Floor of a 2.5 kg tabletop robot; 10,000 a year. Datum: table z=0, robot's centre x=y=0, +y ahead; mm.

- Shell opening: oval, x ±70.3, y −46.3 to 76.3. Front shell stands at (±53,50,11.5); rear shell's tabs lie at (±53,−26), z 8.5–11.5.
- Frame feet: (±38.5,36), (±38.5,−31), z 11.5.
- Wheels Ø50×11: x ±55, axle y 12, z 25; stubs Ø8 at x ±64.6.
- Drive cases: from x ±21, 24 wide, 22 high, tails 30 rearward; straps on top at (±40.3,27), (±40.3,−22).
- Battery: cells Ø18.6, two by three, 69 long, centre (0,52,48.3); strap at (±44,47,19.5).
- Circuit board: (±13,24), (±13,−40), z 46.
- Support balls Ø12: (0,65), and (0,−29) raised 0.5.
- Speaker Ø30: (0,4), facing down.
- Sensors looking down: (0,80), (±62,55), (0,−54), (±62,−30).
- Catch a forward lean; close the battery's fire enclosure.

The floor is part of a fire enclosure and holds a dozen neighbours at fixed heights, so it is one moulding in flame-retardant PC-ABS. The plate is 3 mm thick, from 8.5 to 11.5 above the table, and rises over the rear shell's tabs.

Each wheel gets a slot of 13 × 45 mm, 1 mm clear of the tyre on each side. A short wall beside it carries the lower half of the stub's bearing. Ribs grip the drive cases, and posts beside them take the straps. Two scalloped walls cradle the lowest cells.

The circuit board's posts are 34.5 mm tall. Solid, they would sink and cool slowly, so they are cored from below, with 1.2° of draft. The speaker sits in a round collar over five slots, each 2 mm wide.

Two hollow skids at x ±34, with soles from y 48 to 65, end 0.5 mm above the table. They run free on the level. A lean straight ahead is borne by the front ball at y 65, not by the skids, and past that line nothing catches the robot. Toward a front corner, where the ball and a wheel leave a gap between them, the skids touch after about 1.2°.

CAD program (build123d, mm):

```python
"""Base tray."""

from itertools import accumulate
from math import atan2, copysign, cos, degrees, dist, hypot, radians, sin, sqrt, tan
from build123d import *

DRAFT = 0.6  # ribs, pockets and bosses
WALL = 2.5  # over the rear shell's tabs
SEAM = 0.3  # gap round the rear shell's tabs
SCREWS = {"case": (1.6, 20), "clamp": (1.6, 4), "hand": (1.6, 5), "small": (2.0, 6), "medium": (2.5, 8), "long": (2.5, 12), "large": (2.9, 9.5)}
WHEEL_D, WHEEL_W, WHEEL_Y, TRACK = 50, 11, 12, 110
FRAME_FEET = [(38.5, 36), (38.5, -31)]
STRAP_HOLES = (-15, 34)
STRAP_Z = 19.3
TRAY_Z, TRAY_ROW = (8.5, 11.5), (0, -70, 70, -46, 76, 3, 2.8, 2.7)
FRONT_LUG, REAR_TAB = (53, 50), (53, -26)  # screws of the shells
WHEEL_SERVO_X = 21
STUB_D = 8
PILLOW_X = 64.6
PILLOW_SCREW_Y = 8.8
CASTER_D, CASTER_SCREW_X, CASTER_CAP_Z = 12, 10.5, 15.5
CASTERS = {"front caster": (65, 0), "rear caster": (-29, 0.5)}  # y, lift: the rear ball stands clear, so that both wheels always bear
SKID_X, SKID_Y, SKID_Z = 34, (50, 63), 0.5  # y of heel and toe; the soles stand clear of the table
SKID_W, SKID_CORE_W, SKID_CHAMFER = 6.4, 2.6, 1.2
SPEAKER_D = 30
SPEAKER_Y = 4
SPEAKER_EAR = 20.5
GASKET_Z = 12
CELL_D = 18.6
PACK_AT = (0, 52, 48.3)
PACK_FOOT_Z = 19.5
PACK_SCREW = (44, 47)
POWER_BOARD_Y = -8
POWER_BOARD_Z = 46
POWER_BOARD_HOLES = [(13, 32), (-13, 32), (13, -32), (-13, -32)]
EYES = {1: [(0, 80), (62, 55), (-62, 55)], -1: [(0, -54), (62, -30), (-62, -30)]}
EYE, EYE_Z = (6.4, 4.9, 6.5), 16  # ITR20001/T
SERVO_R = 11
SERVO_TAIL = 30
SERVO_H = 24
EAR_X = (20.5, 26)
STRAP_POST = SERVO_R - 0.15  # the posts end short of the flank, so that a strap squeezes the case
ACROSS = Plane.YZ  # sketch in y and z, drawn along x
AHEAD = Plane(origin=(0, 0, 0), x_dir=(0, 0, 1), z_dir=(0, 1, 0))  # sketch in z and x, drawn along y


def rect(x0, x1, y0, y1, radius=0):
    with BuildSketch() as sketch:
        with Locations(((x0 + x1) / 2, (y0 + y1) / 2)):
            RectangleRounded(abs(x1 - x0), abs(y1 - y0), radius) if radius else Rectangle(abs(x1 - x0), abs(y1 - y0))
    return sketch.sketch


def slot(a, b, width):
    with BuildSketch() as sketch:
        with Locations(((a[0] + b[0]) / 2, (a[1] + b[1]) / 2)):
            SlotCenterToCenter(hypot(b[0] - a[0], b[1] - a[1]), width, rotation=degrees(atan2(b[1] - a[1], b[0] - a[0])))
    return sketch.sketch


def outline(*corners, radius=0):
    turning = sum(a[0] * b[1] - a[1] * b[0] for a, b in zip(corners, corners[1:] + corners[:1]))
    with BuildSketch() as sketch:
        Polygon(*(corners if turning > 0 else corners[::-1]), align=None)
        if radius:
            fillet(sketch.vertices(), radius)
    return sketch.sketch


def pad(sketch, start, end, draft=DRAFT, on=Plane.XY, mode=Mode.ADD):
    """Extrudes a sketch, or a pattern of them, from one level of a plane to another; it narrows by the draft on the way."""
    if isinstance(sketch, list):
        return add([block(one, start, end, draft, on) for one in sketch], mode=mode)
    return extrude(on.offset(start) * sketch, amount=end - start, taper=draft, mode=mode)


def pocket(sketch, start, end, draft=DRAFT, on=Plane.XY):
    return pad(sketch, start, end, draft, on, Mode.SUBTRACT)


def block(sketch, start, end, draft=DRAFT, on=Plane.XY):
    """A pad that is trimmed before it joins the piece."""
    return pad(sketch, start, end, draft, on, Mode.PRIVATE)


def turned(profile, at=(0, 0), on=Plane.XY, mode=Mode.ADD):
    """Revolves corners (radius, level) about the plane's normal through a point, or through each point of a pattern."""
    if isinstance(at, list):
        return add([turned(profile, one, on, Mode.PRIVATE) for one in at], mode=mode)
    place = on.location * Pos(*at) * Rot(0, 0, 37)  # keeps the seam off the parting planes
    return revolve(place * (Plane.XZ * outline(*profile)), Axis(place.position, on.z_dir), mode=mode)


def boss(at, d, tip, root, on=Plane.XY, mode=Mode.ADD, draft=DRAFT):
    """A round post of diameter d at its tip, which thickens toward its root."""
    return turned([(0, tip), (d / 2, tip), (d / 2 + abs(root - tip) * tan(radians(draft)), root), (0, root)], at, on, mode)


def bore(at, d, mouth, floor, on=Plane.XY, lead=0.0, mode=Mode.SUBTRACT, draft=0):
    """A round hole, with a lead-in chamfer at its mouth."""
    rim = [(d / 2 + lead, mouth), (d / 2, mouth + copysign(lead, floor - mouth))] if lead else [(d / 2, mouth)]
    return turned([(0, mouth), *rim, (d / 2 - abs(floor - mouth) * tan(radians(draft)), floor), (0, floor)], at, on, mode)


def pilot(at, screw, mouth, floor, on=Plane.XY, mode=Mode.SUBTRACT):
    return bore(at, 0.8 * SCREWS[screw][0] + 0.06, mouth, floor, on, 0.2, mode, DRAFT)


def clearance(at, screw, mouth, floor, on=Plane.XY, mode=Mode.SUBTRACT):
    return bore(at, SCREWS[screw][0] + 0.3, mouth, floor, on, mode=mode)


def ball(radius, centre=(0, 0, 0), on=Plane.XY):
    return Solid.make_sphere(radius, Plane(centre, on.x_dir, on.z_dir))


def slab(x=(-300, 300), y=(-300, 300), z=(-300, 300)):
    return Solid.make_box(*(abs(b - a) for a, b in (x, y, z)), Plane((min(x), min(y), min(z))))


def both(points):
    """Points on the right, and their mirror images."""
    return [(side * x, *rest) for side in (1, -1) for x, *rest in points]


def row_at(rows, value, scale=None):
    scale = scale or [row[0] for row in rows]
    k = min(max(sum(s <= value for s in scale) - 1, 0), len(rows) - 2)
    t = (value - scale[k]) / (scale[k + 1] - scale[k])
    return tuple(a + (b - a) * t for a, b in zip(rows[k], rows[k + 1]))


def shrunk(row, by):
    return (row[0], row[1] + by, row[2] - by, row[3] + by, row[4] - by, *row[5:])


def section(row, count=32):
    """The rounded outline of one row, at its level."""
    level, x0, x1, y0, y1, middle, below, above = row
    ring = []
    for k in range(721):
        c, s = cos(radians(k / 2 - 90)), sin(radians(k / 2 - 90))
        full = 2 * (2 ** (0.5 - 1 / (above if s > 0 else below)) - 1)
        ring.append(((x1 if c > 0 else -x0) * c * (1 + full * s * s), middle + (y1 - middle if s > 0 else middle - y0) * s * (1 + full * c * c), level))
    run = [0, *accumulate(dist(a, b) for a, b in zip(ring, ring[1:]))]
    points = [row_at(ring, run[-1] * ((k + 2.5) % count) / count, run) for k in range(count)]
    return Face(Wire([Edge.make_spline(points, periodic=True, parameters=list(range(count + 1)))]))


def seat(origin, output, tail):
    """Where a servo lies: the middle of its back on the output axis, and the ways of its shaft and long side."""
    return Plane(origin, x_dir=tail, z_dir=output)


def cradle(servo, toward, root, ribs=(0, 1, 2), span=(-2.2, SERVO_H + 2.2)):
    """Ribs that grow from a wall, so far from the servo's middle, to grip one flank and trap its ear."""
    side = copysign(1, servo.y_dir.dot(Vector(toward)))
    with BuildPart() as grip:
        for k in ribs:
            x = (0, EAR_X[0] - 0.7, EAR_X[1] + 0.7)[k]
            half = 0.55 + (root - SERVO_R) * tan(radians(DRAFT))
            pad(rect(span[0] - half + 0.55, span[1] + half - 0.55, x - half, x + half), side * root, side * (SERVO_R - 2.6), on=AHEAD)
        mouth = [(0, -0.7), (SERVO_R - 2.7, -0.7), (SERVO_R - 2.1, -0.08), (SERVO_R + 0.02, -0.08)]
        pocket(outline(*((side * y, z) for y, z in mouth + [(y, SERVO_H - z) for y, z in mouth[::-1]])), -SERVO_R, SERVO_TAIL, 0, ACROSS)
    return servo.location * grip.part


WHEEL_SEAT = seat((WHEEL_SERVO_X, WHEEL_Y, WHEEL_D / 2), (1, 0, 0), (0, -1, 0))


def tab_outline(at, grow=0.0):
    (x, y), half = at, 4.5 + grow
    return rect(x - half, x + half, y + half, y - 30, 2)


def rear_tab(at, grow=0.0):
    """Lies in a recess under the tray; its top has draft."""
    (under, floor), y = TRAY_Z, at[1]
    profile = outline((y + 8, under), (y - 32, under), *((y - d, floor + d * tan(radians(DRAFT))) for d in (32, -8)))
    return block(profile, -80, 80, 0, ACROSS) & block(tab_outline(at, grow), 0, 16, 0)


def eye_shaft(x, y):
    """The opening through which an edge sensor sees the table."""
    half_x, half_y = EYE[0] / 2 + 0.4, copysign(EYE[1] / 2 + 0.4, y)
    return block(rect(x - half_x, x + half_x, y - 1.6 * half_y, y + half_y, 0.6), 0, EYE_Z + 6, 0)


def strap_holes(servo):
    return [servo.from_local_coords((x, 0, STRAP_Z)) for x in STRAP_HOLES]


def skid_outline(side, width):
    return slot(*((side * SKID_X, y) for y in SKID_Y), width)


def mirrored_seat(servo):
    return Plane(*(Vector(-v.X, v.Y, v.Z) for v in (servo.origin, servo.x_dir, servo.z_dir)))


under, floor = TRAY_Z
axle, centre = WHEEL_D / 2, CASTER_D / 2
with BuildPart() as tray:
    pad(section(TRAY_ROW), under, floor, 0)
    rim = block(section(shrunk(TRAY_ROW, 2.6)) - section(shrunk(TRAY_ROW, 4.4)), floor, floor + 2.4, 0)
    add(rim - [slab((-15, 15), (50, 90)), *(slab((x - 3, x + 3), (y - 4, 90)) for x, y in both([FRONT_LUG]))])
    tabs = both([REAR_TAB])  # raised seats over the rear shell's tabs
    add([block(tab_outline(at, 2.3), floor, floor + WALL, 0) & block(section(shrunk(TRAY_ROW, 0.2)), 0, 20, 0) for at in tabs])
    boss(tabs, 5.4, floor + 7.5, floor + 1)
    pilot(tabs, "medium", floor - 0.05, floor + 7.5)
    clearance(both([FRONT_LUG]), "medium", under, floor)
    for side in (1, -1):
        servo = WHEEL_SEAT if side > 0 else mirrored_seat(WHEEL_SEAT)
        outside = TRACK / 2 + WHEEL_W / 2 + 1
        pocket(rect(side * (outside - WHEEL_W - 2), side * outside, WHEEL_Y - 22.5, WHEEL_Y + 22.5, 2), under, floor, 0)
        x = side * PILLOW_X
        pad(rect(x - 1.4, x + 1.4, WHEEL_Y - PILLOW_SCREW_Y, WHEEL_Y + PILLOW_SCREW_Y), floor, axle)
        bore((WHEEL_Y, axle), STUB_D + 0.2, x - 3, x + 3, ACROSS)
        posts = [(x, WHEEL_Y - PILLOW_SCREW_Y), (x, WHEEL_Y + PILLOW_SCREW_Y)]
        boss(posts, 5.4, axle, floor)
        pilot(posts, "medium", axle, floor + 3)
        add(cradle(servo, (0, 0, -1), axle - floor + 0.5))
        posts = [(hole.X, hole.Y) for hole in strap_holes(servo)]
        boss(posts, 5.4, axle + STRAP_POST, floor)
        pilot(posts, "medium", axle + STRAP_POST, floor + 3)
        pad(rect(side * 28.5, side * 30, PACK_AT[1] - 17, PACK_AT[1] + 15), floor, PACK_AT[2] - 1.5 * CELL_D + 3.5)
        bore([(PACK_AT[1] + dy, PACK_AT[2] - CELL_D) for dy in (-CELL_D / 2, CELL_D / 2)], CELL_D + 0.04, side * 27, side * 32, ACROSS)
    clearance(both(FRAME_FEET), "large", under, floor)
    posts = [(x, y + POWER_BOARD_Y) for x, y in POWER_BOARD_HOLES]  # cored from below
    boss(posts, 6.2, POWER_BOARD_Z, floor, draft=1.2)
    boss(posts, 3.4, POWER_BOARD_Z - 8.5, under, mode=Mode.SUBTRACT, draft=1.2)
    pilot(posts, "medium", POWER_BOARD_Z, POWER_BOARD_Z - 8.5)
    boss(both([PACK_SCREW]), 5.6, PACK_FOOT_Z, floor)
    pilot(both([PACK_SCREW]), "medium", PACK_FOOT_Z, floor)
    pad([skid_outline(side, SKID_W) for side in (1, -1)], SKID_Z, under, -10)  # skids that catch a lean toward a front corner
    pocket([skid_outline(side, SKID_CORE_W) for side in (1, -1)], SKID_Z + 2, floor, -7)
    chamfer(tray.edges().group_by(Axis.Z)[0], SKID_CHAMFER)
    for y, lift in CASTERS.values():
        turned([(0, 3 + lift), (6.8, 3 + lift), (8.2, under), (0, under)], (0, y))
        add(ball(centre + 0.2, (0, y, centre + lift)), mode=Mode.SUBTRACT)
        boss((0, y), CASTER_D + 0.44, centre + lift, floor, mode=Mode.SUBTRACT)
    ears = [(0, SPEAKER_Y + dy) for dy in (SPEAKER_EAR, -SPEAKER_EAR)]
    for posts, lift in [*((both([(CASTER_SCREW_X, y)]), lift) for y, lift in CASTERS.values()), (ears, 0)]:
        boss(posts, 4.4, CASTER_CAP_Z + lift, floor)
        pilot(posts, "small", CASTER_CAP_Z + lift, under + 1)
    turned([(SPEAKER_D / 2 - 2, floor), (SPEAKER_D / 2 + 1.7, floor), (SPEAKER_D / 2 + 1.65, CASTER_CAP_Z), (SPEAKER_D / 2 + 0.4, CASTER_CAP_Z),
            (SPEAKER_D / 2 + 0.1, CASTER_CAP_Z - 0.4), (SPEAKER_D / 2 + 0.1, GASKET_Z), (SPEAKER_D / 2 - 2, GASKET_Z)], (0, SPEAKER_Y))
    grille = [(x, sqrt(11 ** 2 - x * x)) for x in range(-8, 9, 4)]
    pocket([slot((x, SPEAKER_Y - half), (x, SPEAKER_Y + half), 2) for x, half in grille], under, floor, 0)
    add([rear_tab(at, SEAM) for at in both([REAR_TAB])], mode=Mode.SUBTRACT)
    add([eye_shaft(*at) for at in EYES[1] + EYES[-1]], mode=Mode.SUBTRACT)

result = tray.part
```
